- Last gear and output shaft of a servo. Datum: lower bearing's bottom face, on the axis, z up, +x away from the pinion.
- Pinion: 13 teeth, module 0.6, 20°, shift +0.5, 15.9 away, full teeth z 2.8–13.3; ratio 13:40.
- Its 22.5 wheel lies above, z 11.7–15.9.
- Bearings 8 x 19 x 6: lower at z 0, inner ring on a fixed post that ends at z 5.7; upper at z 16.2, outer ring fixed.
- O-ring 8 x 1 at z 23.6, in a 9.65 groove.
- Arm: 15-tooth spline, 7.6 over tips, 6.4 root, socket up to 5 deep, M3 screw; shaft end z 30.7.
- Sensor blade 2.06 wide, 4 long, z 8.1–10.9, its length along x at mid-travel.
- Case bore round the teeth: radius 12.5, floor z −0.5.
- Fixed stops that catch the 4 wide finger with its middle at ±95° from +x, outside radius 9.5, z 12.1–16.2, under a ceiling.
- Stall 11.8 N m, with 470 N sideways at z 28.7.
- Water outside; 1,500 a year.

Stall puts 11.8 / 0.012 = 983 N on the teeth and 253 MPa of shear in the spline's root section round the M3 thread. I use 16MnCr5, turned, milled and hobbed, then case-hardened and ground.

The 40 teeth are 8.5 wide. A skirt 2.9 high under them lets the lower bearing sit partly inside the gear, which keeps the bearings 16.2 apart. The skirt's wall is 1.3. Above the teeth, the neighbouring wheel leaves a radius of 4.65, so the collar is 9 across.

The stop finger is in one piece with the gear, because it takes the full stall torque. It is 4 wide, reaches radius 10.85 and blends into the collar.

The journal is 7.99, so the bearing slides on. The seal land is ground to 7.9 and nickel-plated to 7.95: it resists rust, and the bearing clears it. Spline tips and flanks are cut 0.025 under for the same plating. The sensor's slot is 2 wide, so the sprung blade grips without play.

CAD program (FreeCAD, mm):

```python
"""Output gear, with z = 0 at the lower bearing's bottom face.

SPLINE_TOP, OUTPUT_Z, FINGER_TOP and UPPER_BEARING_Z count from the servo's underside, 29.8 lower.
"""

import FreeCAD as App
import Part
from FreeCAD import Vector
from math import acos, cos, pi, radians, sin, sqrt, tan

CHAMFER = 0.3
LEAD_IN = 0.3
EDGE_BREAK = 0.2
SLIP = 0.02  # half of it comes off the journal, so that the bearing slides on
MESH_4 = (0.6, 13, 40, 0.03)
PRESSURE_ANGLE = 20
SHIFT = 0.5


def wheel_d(mesh):
    return mesh[0] * (mesh[2] + 2 - 2 * SHIFT)


PROUD, TOOTH_CHAMFER = 0.2, 0.2  # PROUD carries the tooth outline past the blank, which sets the tip diameter
SHAFT_D, SPLINE_TOP = 8, 60.5
SPLINE_TEETH, SPLINE_ANGLE, SPLINE_D, SPLINE_ROOT_D, SPLINE_L, FLARE_H = 15, 60, 7.6, 6.4, 6, 0.8
SPLINE_ROOT_R, SPLINE_FULL_L, SPLINE_RUNOUT, SPLINE_RISE = 0.5, 4.9, 1.1, 0.8  # round roots and a short run-out
PLATING = 0.025  # the spline's tips and flanks are cut under by their nickel, and have the arm's sizes once plated
CUT_TIP_D, CUT_ROOT_D = SPLINE_D - 2 * PLATING, SPLINE_ROOT_D - 2 * PLATING / sin(radians(SPLINE_ANGLE / 2))
ARM_SCREW_D, ARM_THREAD_L, ARM_PILOT_D, ARM_PILOT_L = 3, 7, 2.5, 9
OUTPUT_Z, OUTPUT_T, SKIRT_D, SKIRT_H = 29.8, 8.5, 21.6, 2.9  # a skirt under the teeth holds the lower bearing far from the upper
COLLAR_D, RELIEF_D, RELIEF_H, RELIEF_R = 9, 17, 2.4, 0.5
KEY_W = 2
KEY_L = 5
KEY_DEPTH = 2.8
KEY_LEAD_IN = 0.4
FINGER_R, FINGER_W, FINGER_TOP = 10.85, 4, 45.7  # stop finger, in one piece with the gear to bear the stall torque
FINGER_BLEND, FINGER_FOOT_R = 4.2, 0.5
BEARING = (8, 11.5, 19, 6)
UPPER_BEARING_Z = 46
BEARING_GRIP = 0.01  # the outer rings are pressed (M6); the inner rings slide (g6 on the journal), so cover and gear lift off by hand
JOURNAL_D, BEARING_SEAT_D = SHAFT_D - SLIP / 2, BEARING[2] - BEARING_GRIP
SEAL_LAND_D = 7.9
Z_AXIS = Vector(0, 0, 1)


def polar(r, angle):
    return Vector(r * cos(angle), r * sin(angle), 0)


def arc(a, b, c):
    return Part.Arc(a, b, c).toShape()


def line(a, b):
    return Part.LineSegment(a, b).toShape()


def arc_middle(centre, r, a, b):
    """The middle of the short arc from a to b."""
    return centre + ((a + b) * 0.5 - centre).normalize() * r


def finger_outline():
    """The output gear's collar, with the stop finger on +x."""
    collar_r, half_w = COLLAR_D / 2, FINGER_W / 2
    blend_r, tip_r = collar_r + FINGER_BLEND, FINGER_R - EDGE_BREAK
    blend_y, tip_y = half_w + FINGER_BLEND, half_w - EDGE_BREAK
    blend = Vector(sqrt(blend_r**2 - blend_y**2), blend_y, 0)
    tip = Vector(sqrt(tip_r**2 - tip_y**2), tip_y, 0)
    a, b = blend * (collar_r / blend_r), Vector(blend.x, half_w, 0)
    c, d = Vector(tip.x, half_w, 0), tip * (FINGER_R / tip_r)
    upper = [a, arc_middle(blend, FINGER_BLEND, a, b), b, c, arc_middle(tip, EDGE_BREAK, c, d), d]
    lower = [Vector(p.x, -p.y, 0) for p in upper]
    return Part.Face(Part.Wire([
        arc(lower[0], Vector(-collar_r, 0, 0), upper[0]),
        arc(*upper[:3]),
        line(upper[2], upper[3]),
        arc(*upper[3:]),
        arc(upper[5], Vector(FINGER_R, 0, 0), lower[5]),
        arc(lower[5], lower[4], lower[3]),
        line(lower[3], lower[2]),
        arc(lower[2], lower[1], lower[0]),
    ]))


def involute(module, teeth, shift, r, backlash=0):
    """The angle from a tooth's middle to its flank, at a radius."""
    alpha, pitch_d = radians(PRESSURE_ANGLE), module * teeth
    roll = acos(min(1, pitch_d * cos(alpha) / (2 * r)))
    return (module * (pi / 2 + 2 * shift * tan(alpha)) - backlash) / pitch_d + tan(alpha) - alpha - tan(roll) + roll


def toothed(module, teeth, shift, tip_d, backlash=0, play=0):
    """An involute outline with round roots and a tooth on +x; play is added to its flanks and roots."""
    step, tip_r, root_r = 2 * pi / teeth, tip_d / 2, module * (teeth / 2 - 1.25 + shift) + play
    start_r = max(module * teeth / 2 * cos(radians(PRESSURE_ANGLE)), root_r + 0.3 * module)
    flank = [(r, involute(module, teeth, shift, r, backlash) + play / r) for r in (start_r, (start_r + tip_r) / 2, tip_r)]
    edges = []
    for middle in (k * step for k in range(teeth)):
        rise, fall = ([polar(r, middle + way * a) for r, a in flank] for way in (-1, 1))
        edges += [arc(*points) for points in (
            rise, (rise[-1], polar(tip_r, middle), fall[-1]), fall[::-1],
            (fall[0], polar(root_r, middle + step / 2), polar(start_r, middle + step - flank[0][1])))]
    return Part.Face(Part.Wire(edges))


def turned(profile):
    """A solid of revolution about z from (radius, z) corners."""
    points = [Vector(r, 0, z) for r, z in profile]
    return Part.Face(Part.makePolygon(points + points[:1])).revolve(Vector(0, 0, 0), Z_AXIS, 360)


def toothed_disc(mesh, thickness):
    """A wheel's teeth, chamfered at both ends so that they slide into mesh."""
    r, c = wheel_d(mesh) / 2, TOOTH_CHAMFER
    blank = turned([(0, 0), (r - c, 0), (r, c), (r, thickness - c), (r - c, thickness), (0, thickness)])
    blank = blank.rotated(Vector(0, 0, 0), Z_AXIS, 180 / mesh[2])  # the seam lies between two teeth
    teeth = toothed(mesh[0], mesh[2], -SHIFT, wheel_d(mesh) + PROUD / 2, mesh[3])
    return blank.common(teeth.extrude(Vector(0, 0, thickness)))


OUTPUT_H, COLLAR_H, FINGER_H = SPLINE_TOP - OUTPUT_Z, UPPER_BEARING_Z - OUTPUT_Z, FINGER_TOP - OUTPUT_Z
SPLINE_FOOT, FLARE_TOP, LAND_TOP = OUTPUT_H - SPLINE_FULL_L, OUTPUT_H - SPLINE_L + FLARE_H, OUTPUT_H - SPLINE_L
KEY_Z, WHEEL_TOP, JOURNAL_TOP = BEARING[3] + RELIEF_H, SKIRT_H + OUTPUT_T, COLLAR_H + BEARING[3]


def spline_flute():
    """One flute of the spline, which runs out toward the journal."""
    half = radians(SPLINE_ANGLE / 2)
    root, height = CUT_ROOT_D / 2, 3 * SPLINE_ROOT_R
    centre = root + SPLINE_ROOT_R
    apex = centre - SPLINE_ROOT_R / sin(half)
    x, y = centre - SPLINE_ROOT_R * sin(half), SPLINE_ROOT_R * cos(half)
    sections = []
    for z, rise in ((OUTPUT_H + 1, 0), (SPLINE_FOOT, 0), (SPLINE_FOOT - SPLINE_RUNOUT, SPLINE_RISE)):
        a, b, c = Vector(x + rise, -y, z), Vector(root + rise, 0, z), Vector(x + rise, y, z)
        d = Vector(apex + height + rise, height * tan(half), z)
        e = Vector(apex + height + rise, -height * tan(half), z)
        sections.append(Part.Wire([arc(a, b, c), line(c, d), line(d, e), line(e, a)]))
    return Part.makeLoft(sections, True, True)


def face_at(part, z):
    return [f for f in part.Faces if f.BoundBox.ZMin > z - 0.01 and f.BoundBox.ZMax < z + 0.01][0]


def inner_edges(face):
    outer = face.OuterWire
    return [e for w in face.Wires if not w.isSame(outer) for e in w.Edges]


def key_slot():
    r, x = KEY_W / 2, (KEY_L - KEY_W) / 2
    a, b, c, d = Vector(-x, -r, 0), Vector(x, -r, 0), Vector(x, r, 0), Vector(-x, r, 0)
    return Part.Face(Part.Wire([
        line(a, b), arc(b, Vector(x + r, 0, 0), c), line(c, d), arc(d, Vector(-x - r, 0, 0), a)]))


seat_r, flute = BEARING_SEAT_D / 2, spline_flute()
disc = toothed_disc(MESH_4, OUTPUT_T)
shaft = turned([(0, FINGER_H), (COLLAR_D / 2, FINGER_H), (COLLAR_D / 2, COLLAR_H), (JOURNAL_D / 2, COLLAR_H),
                (JOURNAL_D / 2, JOURNAL_TOP), (SEAL_LAND_D / 2, JOURNAL_TOP + LEAD_IN), (SEAL_LAND_D / 2, LAND_TOP),
                (CUT_TIP_D / 2, FLARE_TOP), (CUT_TIP_D / 2, OUTPUT_H - CHAMFER), (CUT_TIP_D / 2 - CHAMFER, OUTPUT_H), (0, OUTPUT_H)])
# Countersunk thread and its pilot hole, with a 118 degree point
screw_hole = turned([(0, OUTPUT_H), (ARM_SCREW_D / 2 + CHAMFER, OUTPUT_H), (ARM_SCREW_D / 2, OUTPUT_H - CHAMFER),
                     (ARM_SCREW_D / 2, OUTPUT_H - ARM_THREAD_L), (ARM_PILOT_D / 2, OUTPUT_H - ARM_THREAD_L),
                     (ARM_PILOT_D / 2, OUTPUT_H - ARM_PILOT_L),
                     (0, OUTPUT_H - ARM_PILOT_L - ARM_PILOT_D / 2 / tan(radians(59)))])
seat = turned([(0, 0), (seat_r + LEAD_IN, 0), (seat_r, LEAD_IN), (seat_r, BEARING[3]),
               (RELIEF_D / 2, BEARING[3]), (RELIEF_D / 2, KEY_Z), (0, KEY_Z)])

gear = Part.makeCylinder(SKIRT_D / 2, SKIRT_H)
gear = gear.fuse(disc.translated(Vector(0, 0, SKIRT_H)))
finger = finger_outline().extrude(Vector(0, 0, FINGER_H - WHEEL_TOP))
gear = gear.fuse(finger.translated(Vector(0, 0, WHEEL_TOP)))
gear = gear.makeFillet(FINGER_FOOT_R, inner_edges(face_at(gear, WHEEL_TOP)))
gear = gear.fuse(shaft).removeSplitter()
gear = gear.cut([flute.rotated(Vector(0, 0, 0), Z_AXIS, k * 360 / SPLINE_TEETH) for k in range(SPLINE_TEETH)])
gear = gear.cut(screw_hole)
# Bearing seat and key slot
gear = gear.cut(seat)
gear = gear.cut(key_slot().extrude(Vector(0, 0, KEY_DEPTH)).translated(Vector(0, 0, KEY_Z)))
gear = gear.makeChamfer(KEY_LEAD_IN, inner_edges(face_at(gear, KEY_Z)))
gear = gear.makeFillet(RELIEF_R, face_at(gear, KEY_Z).OuterWire.Edges)

result = gear
Part.show(result)
```
